A folding drone arm turns on this pin, which also has to hold a stack of disc springs squeezed at 3.7 kN. Counted from under its head, the stack is 6.4 mm of springs with an 8.2 mm bore, 1 mm of a bush that stands out of the fork, the fork itself, 34 mm wide, with an 8 mm bore in its far cheek and an 11 mm one in its near cheek, where the bush slides and guides the pin in an 8 mm bore of its own, then a 1.6 mm washer and an ISO 7040 M6 lock nut. The nut must pull on the fork and must never run onto the pin's shoulder. A 12.5 mm tongue, with a friction washer on each side, sits between two 8 mm cheeks and loads the pin across with 1.4 kN in flight and 9.2 kN when someone pushes a hanging arm. It works wet, outdoors, and 1,200 are needed a year.

Bending settles the material. With the cheeks' centres 26 mm apart and the load spread over the tongue, 9.2 kN makes about 45 N m, or some 900 MPa in an 8 mm pin. A soft stainless pin would bend. I turn it from 420, harden it to 45 HRC and grind the shank to 7.96 mm, so that it slides in the 8 mm bores.

The shank is 40.2 mm long. The stack up to the fork's far face is 41.4 mm, so the shoulder ends 1.2 mm inside the cheek and the nut always bears on the fork. That also leaves travel to take up wear.

The M6 end is 12.5 mm long and starts with a 4.6 mm neck, where 3.7 kN gives 223 MPa. The nut sets this length: it is up to 8 mm high and ends 51 mm under the head. With an 11 mm end the pin would stop at 51.2 mm, and the last 0.5 mm of that is chamfer, so no full thread would stand out beyond the nut's locking ring. With 12.5 mm the pin ends at 52.7 mm, which brings 1.2 mm of full thread out of the nut. The head is 14 mm across and 2.5 mm thick, with two flats 12 mm apart for a spanner. A shallow relief under the head lets the grinding wheel run out, and a centre hole in the tip supports the pin.

The part in CadQuery (millimetres):

```python
"""Fold pin. A shoulder bolt, hardened and ground; its thread leads it through bush, washers and tongue. z = 0 under the head."""

import cadquery as cq

LEAD_IN = 0.5
FOLD_PIN_D = 8
FORK_W = 34
BUSH_PROUD = 1
DISC_T = 1
DISC_FREE_RISE = 0.5
DISC_SQUEEZE = 0.3
DISCS = 3
DISC_PACK = DISCS * DISC_T + DISC_FREE_RISE - DISC_SQUEEZE
FOLD_HEAD_D, FOLD_HEAD_T, FOLD_HEAD_FLATS = 14, 2.5, 12
CENTRE_D, CENTRE_L = 2, 1.73  # 60 degree centre hole in the pin's tip
FOLD_THREAD = 6
FOLD_THREAD_L = 12.5  # with its neck; brings 1.2 of full thread out of an 8 mm high nut
FOLD_NECK_D = 4.6
FOLD_NECK_L = 2
FOLD_TAKE_UP = 1.2
PIN_PLAY = 0.04
CLIP_GROOVE = 0.8
PIN_RELIEF = 0.2


def revolved(points):
    """A turned shape from its half section (radius, z)."""
    return cq.Workplane("XZ").polyline(points).close().revolve(360, (0, 0, 0), (0, 1, 0))


FOLD_SHANK_L = 2 * DISC_PACK + BUSH_PROUD + FORK_W - FOLD_TAKE_UP  # ends inside the far cheek, so that the nut pulls on the fork and not on the pin's shoulder

r, thread_r, neck_r, shoulder = (FOLD_PIN_D - PIN_PLAY) / 2, FOLD_THREAD / 2, FOLD_NECK_D / 2, -FOLD_SHANK_L
end = shoulder - FOLD_THREAD_L
pin = revolved([
    (0, end + CENTRE_L), (CENTRE_D / 2, end), (thread_r - LEAD_IN, end), (thread_r, end + LEAD_IN), (thread_r, shoulder - FOLD_NECK_L), (neck_r, shoulder - FOLD_NECK_L), (neck_r, shoulder),
    (r - LEAD_IN, shoulder), (r, shoulder + LEAD_IN), (r, -CLIP_GROOVE), (r - PIN_RELIEF, -CLIP_GROOVE), (r - PIN_RELIEF, 0),
    (FOLD_HEAD_D / 2, 0), (FOLD_HEAD_D / 2, FOLD_HEAD_T), (0, FOLD_HEAD_T)])
flats = (
    cq.Workplane("XY")
    .pushPoints([(0, side * (FOLD_HEAD_FLATS + FOLD_HEAD_D) / 2) for side in (1, -1)])
    .rect(FOLD_HEAD_D, FOLD_HEAD_D)
    .extrude(FOLD_HEAD_T)
)

result = pin.cut(flats)
```
